Drive pinion for a small geared rotor. It goes on a knurled motor shaft, 1.0 mm in diameter and 1.04 mm over the knurl, that stands 4 mm out of the motor's face. Use that face as datum. A bearing boss 3 mm across stands 0.5 mm proud of it and must not be touched.

The mating gear is acetal: 48 teeth, module 0.4, 20°, no profile shift. Its axis is 11.56 mm away and its teeth lie 1.0 to 3.4 mm from the datum. The ratio has to be 5.33. During assembly the gear arrives along its axis, from the pinion's free end. Its tooth tips have a 0.5 mm chamfer on the side that comes first.

Beyond 4.1 mm from the datum the pinion stands in a hole 5.6 mm across.

Torque is 2 mN m at most, at speeds up to 53,000 rpm, in dry and slightly dusty air. 400,000 pieces are needed a year.

The ratio fixes nine teeth, 48/5.33. At standard proportions the centres would be 11.4 mm apart. The extra 0.16 mm is taken as a profile shift of 0.4 module, which also thickens the roots and reduces the undercut of so small a gear. The teeth are topped at 0.9 module, because the shift would otherwise leave thin tips.

Tooth force is small: 2 mN m at 1.8 mm radius gives 1.1 N. Moulded PA6 carries that, and it avoids running acetal on acetal.

The bore is 0.97 mm, a press fit of 0.03 mm on the shaft and 0.07 mm over its knurl. It is blind, 3.1 mm deep, so the shaft's end stops the press with 0.4 mm left before the motor's boss. The pinion is 3.8 mm long and covers the gear's whole face.

At the closed end the teeth taper over about 0.6 mm, so that the gear finds its way in. A pin gate feeds that end.

The part in FreeCAD (millimetres):

```python
"""Pinion."""

import math
import FreeCAD as App
import Part
from FreeCAD import Vector

MODULE = 0.4
PINION_TEETH = 9
PINION_SHIFT = 0.4
MOTOR_REACH = 4
MOTOR_Z = 15.7
PINION_Z, PINION_H, PINION_BORE, PINION_BACKLASH, TOOTH_LEAD = 11, 3.8, 0.97, 0.02, 0.5


def pin(x, y, d, root, tip, slope):
    """A drafted boss or core pin, d across at its tip."""
    length = abs(tip - root)
    return Part.makeCone(d / 2 + slope * length, d / 2, length, Vector(x, y, root), Vector(0, 0, tip - root))


def rod(x, y, d, z0, z1):
    return Part.makeCylinder(d / 2, abs(z1 - z0), Vector(x, y, min(z0, z1)))


def pilot(x, y, d, mouth, end):
    """A screw's pilot hole or a seat, with its lead-in."""
    lead_in = Part.makeCone(d / 2 + 0.15, d / 2, 0.3, Vector(x, y, mouth), Vector(0, 0, end - mouth))
    return rod(x, y, d, mouth, end).fuse(lead_in)


def polar(r, degrees):
    return Vector(r * math.cos(math.radians(degrees)), r * math.sin(math.radians(degrees)), 0)


def involute(a):
    return math.tan(a) - a


def involute_teeth(teeth, shift, backlash, addendum=1):
    """The outline of a spur gear, 20 degrees, with a tooth on +x."""
    pitch, angle = MODULE * teeth / 2, math.radians(20)
    base, tip, root = pitch * math.cos(angle), pitch + MODULE * (addendum + shift), pitch - MODULE * (1.25 - shift)

    def half(r):
        thickness = MODULE * (math.pi / 2 + 2 * shift * math.tan(angle)) - backlash
        return math.degrees(thickness / (2 * pitch) + involute(angle) - involute(math.acos(min(base / r, 1))))

    start, step, edges = max(base, root), 360 / teeth, []
    flank = (start, (start + tip) / 2, tip)
    for k in range(teeth):
        rising, falling = [[polar(r, k * step + side * half(r)) for r in flank] for side in (-1, 1)]
        gap = [polar(root, k * step + half(root)), polar(root, (k + 1) * step - half(root))]
        edges += [
            Part.Arc(*rising).toShape(),
            Part.LineSegment(rising[2], falling[2]).toShape(),
            Part.Arc(*falling[::-1]).toShape(),
        ]
        if root < base:
            edges.append(Part.LineSegment(falling[0], gap[0]).toShape())
        edges.append(Part.LineSegment(*gap).toShape())
        if root < base:
            edges.append(Part.LineSegment(gap[1], polar(base, (k + 1) * step - half(base))).toShape())
    return Part.Face(Part.Wire(edges))


def make_pinion():
    """Its bore is blind, to stop the press clear of the motor, and its teeth have a lead-in for the main gear.

    z = 0 is the closed end, 4.7 mm from the motor's face, and z grows toward the motor.
    """
    outline = involute_teeth(PINION_TEETH, PINION_SHIFT, PINION_BACKLASH, addendum=0.9)  # topped, so that the tips keep a land
    pinion = outline.extrude(Vector(0, 0, PINION_H))
    pinion = pinion.common(pin(0, 0, MODULE * (PINION_TEETH + 2) - TOOTH_LEAD, PINION_H, 0, slope=0.6))
    pinion = pinion.cut(pilot(0, 0, PINION_BORE, PINION_H, MOTOR_Z - MOTOR_REACH - PINION_Z))
    return pinion.removeSplitter()


result = make_pinion()
Part.show(result)
```
